Design the pivot pin that joins a manipulator's links to its elbow head; 120 are needed a year, two for each machine. It sits in 30 mm bores in two 12 mm plates whose inner faces are 196 mm apart. Between them it carries two bearings with 30 mm bores, 25 mm wide at most, their outer faces 188 mm apart. At worst each bearing loads it with 11 kN, while the links rock through 68 degrees. At both ends a 40 mm washer, 8 mm thick, is held by a countersunk M10 x 25 screw and keeps the pin in place.

The load sits close to the plates: from the middle of a bearing to the middle of a plate is 22.5 mm. That gives 11,000 × 22.5 = 248 N·m, or about 93 MPa in a 30 mm pin, so C45 is enough and no alloy steel is needed.

The pin is turned from bar and then ground over its whole length to 29.96 mm. One diameter throughout means that it can be pushed in from either side through plates, rings and bearings, with 0.04 mm of play. Chamfers of 1 mm lead it in.

It is 220 mm long, flush with the plates' outer faces, so the washers close on both. Each end is tapped M10, 19 mm deep, because the screw reaches 17 mm past its washer. Blackening adds no thickness that would spoil the fit.

The part in build123d (millimetres):

```python
"""Head pin."""

from build123d import *

UP = (0, 0, 1)
DOWN = (0, 0, -1)
G18, G12 = 9.73, 20.96  # ISO 228 pipe threads G1/8 and G1/2
PITCH = {4: 0.7, 5: 0.8, 6: 1, 8: 1.25, 10: 1.5, 12: 1.75, 16: 2, 20: 2.5, 27: 2, 40: 1.5, 50: 1.5, 80: 2, G18: 0.907, G12: 1.814}
CORE = {4: 3.3, 5: 4.2, 6: 5, 8: 6.8, 10: 8.5, 12: 10.2, 27: 25, G18: 8.8, G12: 19}  # tapping drills


def hole(at, along, d, depth, **more):
    """A drilled hole; more: countersink or ream."""
    return dict(at=at, along=along, d=d, depth=depth, **more)


def tapped(at, along, size, depth):
    return hole(at, along, CORE[size], depth + 3 * PITCH[size], tap=size, tap_depth=depth)


BODY_GAP = 98
PIN_D, PIN_PLAY = 30, 0.04
HEAD_T = 12
HEAD_HALF = BODY_GAP + HEAD_T


def aim(at, z_dir, x_dir=None):
    return Location(Plane(at, x_dir=x_dir, z_dir=z_dir))


def drill(holes):
    """Drills, taps and countersinks the piece that is being built."""
    for h in holes:
        r, depth = h["d"] / 2, h["depth"]
        wide, down = h.get("tap", h.get("ream", h["d"])) / 2, h.get("tap_depth", depth)
        mouth = [(h["countersink"] / 2, 0), (wide, h["countersink"] / 2 - wide)] if "countersink" in h else [(wide, 0)]
        points = list(dict.fromkeys([(0, 0), *mouth, (wide, down), (r, down), (r, depth), (0, depth + 0.6 * r)]))
        cutter = Solid.revolve(Face(Wire.make_polygon([(x, 0, z) for x, z in points])), 360, Axis.Z)
        add(aim(h["at"], h["along"]) * cutter, mode=Mode.SUBTRACT)


def outline(points, mode=Mode.ADD):
    area = sum(a[0] * b[1] - a[1] * b[0] for a, b in zip(points, [*points[1:], points[0]]))
    return Polygon(*(points if area > 0 else points[::-1]), align=None, mode=mode)


def stepped(start, steps, lead, out):
    """One flank of a turned section. steps: (diameter, to z). Edges get a lead-in chamfer, except those of grooves."""
    points, z = [], start
    high = [out * d for d, _ in steps]
    groove = [0 < k < len(steps) - 1 and high[k - 1] > high[k] < high[k + 1] for k in range(len(steps))]
    for k, (d, to) in enumerate(steps):
        first, last = (not 0 <= n < len(steps) or (high[k] - high[n] > 4 * lead and not groove[n]) for n in (k - 1, k + 1))
        points += [(d / 2 - out * lead, z), (d / 2, z + lead)] if first and d else [(d / 2, z)]
        points += [(d / 2, to - lead), (d / 2 - out * lead, to)] if last and d else [(d / 2, to)]
        z = to
    return points


def turned(start, outside, inside=None, lead=0.5):
    """Half section of a turned piece along z."""
    with BuildSketch(Plane.XZ) as half:
        outline(stepped(start, outside, lead, 1) + stepped(start, inside or [(0, outside[-1][1])], lead, -1)[::-1])
    return half.sketch


HEAD_PIN_L = 2 * HEAD_HALF


def pin_holes(length):
    return [tapped((0, 0, 0), UP, 10, 19), tapped((0, 0, length), DOWN, 10, 19)]


length = HEAD_PIN_L
holes = pin_holes(HEAD_PIN_L)

with BuildPart() as pin:
    revolve(turned(0, [(PIN_D - PIN_PLAY, length)], lead=1), Axis.Z)
    drill(holes)

result = pin.part
```
